Design the piece that joins a ring magnet to a motor's shaft and carries the magnet's flux round from pole to pole. The magnet has eight poles, is 27 mm outside, 21.1 mm inside and 13 mm long, and must line up with a stator that begins at the same plane as a 13.5 mm collar on the shaft; from that collar a ground seat 12.02 mm across runs 14 mm toward the rear. It transmits 0.955 N m at peak, turns at up to 6,000 rpm, has to allow the rotor to be balanced, and is needed 30,000 times a year.

Flux and torque both call for solid steel, and a plain round part in 11SMnPb30 turns quickly. Bore, magnet seat and rim are cut in one chucking, so the magnet's seat runs true to the shaft.

The 12 mm bore is pressed on with 0.02 mm of grip and stops on the collar. The outside is 21 mm, which leaves 0.05 mm all round for glue. The magnet could sit that far off centre, so a fixture must hold its outside true to the shaft while the glue cures. At peak torque the glue carries about 955 / (858 mm² x 10.5 mm) = 0.11 MPa. The wall is 4.5 mm thick. Half a pole's arc at that diameter is 4.1 mm, so the returning flux has enough iron.

A rim 1 mm thick at the rear end stops the magnet level with the stator. It is 23.5 mm across, well inside the magnet's 27 mm, so it cannot touch the stator. Both end faces are plain, with room for balancing spots.

The model, in CadQuery:

```python
"""Rotor core. The magnet is centred on it and stops on its rim.

z = 0 on the rear face, at the rim; the end that stops on the shaft's collar is at z = 14.
"""

import cadquery as cq

LEAD_IN = 0.4
EDGE = 0.3
SHEET, SHEETS = 0.5, 26
STACK_L = SHEET * SHEETS
CORE_D = 21
CORE_BORE = 12
CORE_RIM_D, CORE_RIM_T = 23.5, 1
CORE_L = STACK_L + CORE_RIM_T

CORE_OUTSIDE = [(CORE_D / 2 - LEAD_IN, CORE_L), (CORE_D / 2, CORE_L - LEAD_IN), (CORE_D / 2, CORE_RIM_T), (CORE_RIM_D / 2, CORE_RIM_T), (CORE_RIM_D / 2, EDGE), (CORE_RIM_D / 2 - EDGE, 0)]
CORE_INSIDE = [(CORE_BORE / 2 + EDGE, CORE_L), (CORE_BORE / 2, CORE_L - EDGE), (CORE_BORE / 2, EDGE), (CORE_BORE / 2 + EDGE, 0)]

# The rotor is balanced to G2.5 by spot-drilling this piece's ends; the spots are not drawn
core = (
    cq.Workplane("XZ")
    .polyline([*CORE_OUTSIDE, *CORE_INSIDE[::-1]])
    .close()
    .revolve(360, (0, 0, 0), (0, 1, 0))
)

result = core
```
